A ball nut pushes a welding gun's lever through this rod, with 9.8 kN at each weld and 15 kN at peak. The rod slides 74 mm and doesn't turn.

Distances run forward from the face of the nut's flange:
- Nut: flange 40 across; pilot 36 from 0 to 6; thread M35 × 1.5 from 7 to 21. It must be locked against unscrewing.
- Screw: 20 mm, runs forward inside the rod.
- Rotor: spins round the rod's rear with a 44 mm bore.
- Front stop: a washer, 37 × 47, must meet the rod 28 mm from the datum.
- Guide: bronze bush and rubber wiper for a 36 mm rod.
- Knuckle: shoulder at 164.8, with a spigot 22 across and 20 long that points back into the rod. A 6 mm cross pin passes through it 9 mm from the shoulder. Grease for the screw comes through the spigot.

Quantity: 120 a year.

The screw and its grease need a hollow rod: 36 mm outside, 22 mm bore, turned from 42CrMo4. The sliding surface is ground and hard chromed for the bush and wiper.

The nut's thread and pilot would leave no wall in a 36 mm tube, so the last 28 mm swell to a 42 mm collar. That keeps 3 mm of wall round the pilot and 1 mm of air inside the rotor. The collar's front face is also the stop that meets the washer. Thrust passes from the nut's flange to the collar's end, on a ring from 37 to 40 mm: 15,000 / 181 = 83 MPa at peak.

A relief 3 mm long ends the thread, and a radial M3 set screw locks the nut. The cross pin is pressed into a 5.97 mm hole. Pushing loads go through the knuckle's shoulder, not the pin.

CAD program (CadQuery, mm):

```python
"""Push rod, along z. Forward is -z, and the face of the nut's flange lies at z = 52."""

import math
import cadquery as cq

TRUNNION = (140, -88)
ROD_PIN = (0, -125)
PIN_DISTANCE = math.dist(TRUNNION, ROD_PIN)
OVERTRAVEL = 7
LEAD_IN = 0.5  # chamfer at the mouths of bore and pilot, and on the collar's rear edge
PIN_PLAY = 0.03
DOWEL_PRESS = 0.03
DOWEL_D = 6
KNUCKLE_L = 32
CROSS_PIN_AT = 9
ROD_D, ROD_BORE, COLLAR_D, COLLAR_L = 36, 22, 42, 28
GUIDE_END = 9
FRONT_BUMPER_T = 6
BUMPER_WASHER_T = 2
COLLAR_AT = GUIDE_END + FRONT_BUMPER_T + BUMPER_WASHER_T + OVERTRAVEL
ROD_END, NUT_AT = KNUCKLE_L - PIN_DISTANCE, COLLAR_AT + COLLAR_L
NUT_PILOT_D = 36
NUT_PILOT_L = 6
NUT_THREAD = 35
NUT_THREAD_L = 14
RELIEF_W = 3


def hole(point, d, depth):
    """A hole to cut, whose mouth lies at point and looks along x."""
    return cq.Workplane("YZ", origin=point).circle(d / 2).extrude(-depth)


NUT_SET_SCREW_Z = NUT_AT - NUT_PILOT_L / 2 - 0.5
ROD_RELIEF_AT = NUT_AT - NUT_PILOT_L - 1 - NUT_THREAD_L

relief, pilot, d = ROD_RELIEF_AT, ROD_RELIEF_AT + NUT_THREAD_L, ROD_D - PIN_PLAY
rod = (
    cq.Workplane("XZ")
    .polyline([
        (ROD_BORE / 2, ROD_END + LEAD_IN),
        (ROD_BORE / 2 + LEAD_IN, ROD_END),
        (d / 2 - 1, ROD_END),
        (d / 2, ROD_END + 1),
        (d / 2, COLLAR_AT),
        (COLLAR_D / 2, COLLAR_AT),
        (COLLAR_D / 2, NUT_AT - LEAD_IN),
        (COLLAR_D / 2 - LEAD_IN, NUT_AT),
        (NUT_PILOT_D / 2 + LEAD_IN, NUT_AT),
        (NUT_PILOT_D / 2, NUT_AT - LEAD_IN),
        (NUT_PILOT_D / 2, pilot),
        (NUT_THREAD / 2, pilot),
        (NUT_THREAD / 2, relief),
        (NUT_THREAD / 2 + 0.25, relief),
        (NUT_THREAD / 2 + 0.25, relief - RELIEF_W),
        (ROD_BORE / 2, relief - RELIEF_W),
    ])
    .close()
    .revolve(360, (0, 0, 0), (0, 1, 0))
    .cut(hole((ROD_D / 2, 0, ROD_END + CROSS_PIN_AT), DOWEL_D - DOWEL_PRESS, ROD_D))
    .cut(hole((COLLAR_D / 2, 0, NUT_SET_SCREW_Z), 3, COLLAR_D / 4))
)

result = rod
```
